Two crank-driven shakers for glass columns need a common support inside a tester's head. With x rearward and y from the centre plane, the side walls' inner faces are at y ±194, the front wall steps back to x 21 just above the support's top, and the rear cover is at x 131. Each shaker is 36 mm wide, reaches from x 27 to 109, and is centred at y ±155; its four M3 screws enter from below at x 37 and 105, 12 mm to either side of that centre. Each pushes and pulls along x with 15 N, up to 43 times a second, 12 mm above the support. Gas and water hoses rise through the middle, which must stay open for 115 mm either side of the centre, from the front to x 95. The yearly need is 200.

The shakers sit at the two ends and the hoses need the middle, so the shelf becomes a bridge. Two platforms, each 74 mm wide, are joined by a strip along the rear.

The opening is 240 mm wide and reaches back to x 100, with 10 mm corner radii. Behind it 29 mm of top remains, stiffened by a 12 mm lip turned down at the rear. Lips of the same depth at both ends lie against the side walls for welding, which carries the shaking force straight into them. The front edge stays flat at x 26, 5 mm behind the step in the front wall.

Each shaker's tilting moment is only 15 N × 12 mm = 180 N mm. Over screws 68 mm apart that is under 3 N, so stiffness matters here and strength does not. I use 1.5 mm DC01 steel, laser cut and folded. The eight screw holes are 3.4 mm.

CAD program (OpenSCAD, mm):

```openscad
// Head shelf. Bridge to which both vibrators are bolted, cut back in the middle for the hoses; z = 0 is its top

$fn = 96;

SHEET = 1.0;
BASE_SHEET = 1.5;
HALF_W = 195;
HALF_IN = HALF_W - SHEET;
LIP = 12;
M3_CLEAR = 3.4;
SHELF_X = [3, 129];
SHELF_CUT_X = 100;
SHELF_CUT_Y = 120;
SHELF_CUT_R = 10;
HEAD_SHELF_X = 26;
COLUMN_Y = 155;
FRAME_MOUNTS = [for (x = [37, 105], y = [-12, 12]) [x, y]];

t = BASE_SHEET;
x0 = HEAD_SHELF_X;
x1 = SHELF_X[1];
drop = -LIP;
eps = 0.01;

// Area between u[0] and u[1], from bottom to top, with its upper corners rounded.
module arch(u, bottom, top, r) {
    hull() {
        for (x = [u[0] + r, u[1] - r])
            translate([x, top - r]) circle(r);
        translate([u[0], bottom]) square([u[1] - u[0], 1]);
    }
}

// Section of bent sheet, with a lip down at each end; its outside reaches from u[0] to u[1].
module folded(u) {
    difference() {
        arch(u, drop, 0, 2 * t);
        arch([u[0] + t, u[1] - t], drop - eps, -t, t);
    }
}

// Top with the lips at both ends
module end_lips() {
    translate([x0, 0, 0]) rotate([90, 0, 90])
        linear_extrude(x1 - x0 - 2 * t)
            folded([-HALF_IN, HALF_IN]);
}

// Top with the lip along the rear, at x1; the front edge, at x0, stays flat
module front_lip() {
    rotate([90, 0, 0])
        linear_extrude(2 * (HALF_IN - 2 * t), center = true)
            intersection() {
                folded([x0 - LIP, x1]);
                translate([x0, drop - 1]) square([x1 - x0 + 1, LIP + 2]);
            }
}

difference() {
    union() {
        end_lips();
        front_lip();
    }
    translate([0, 0, -t - eps]) linear_extrude(t + 2 * eps) {
        offset(r = SHELF_CUT_R) offset(delta = -SHELF_CUT_R)
            translate([0, -SHELF_CUT_Y]) square([SHELF_CUT_X, 2 * SHELF_CUT_Y]);
        for (s = [-1, 1], p = FRAME_MOUNTS)
            translate([p[0], p[1] + s * COLUMN_Y]) circle(d = M3_CLEAR);
    }
}
```
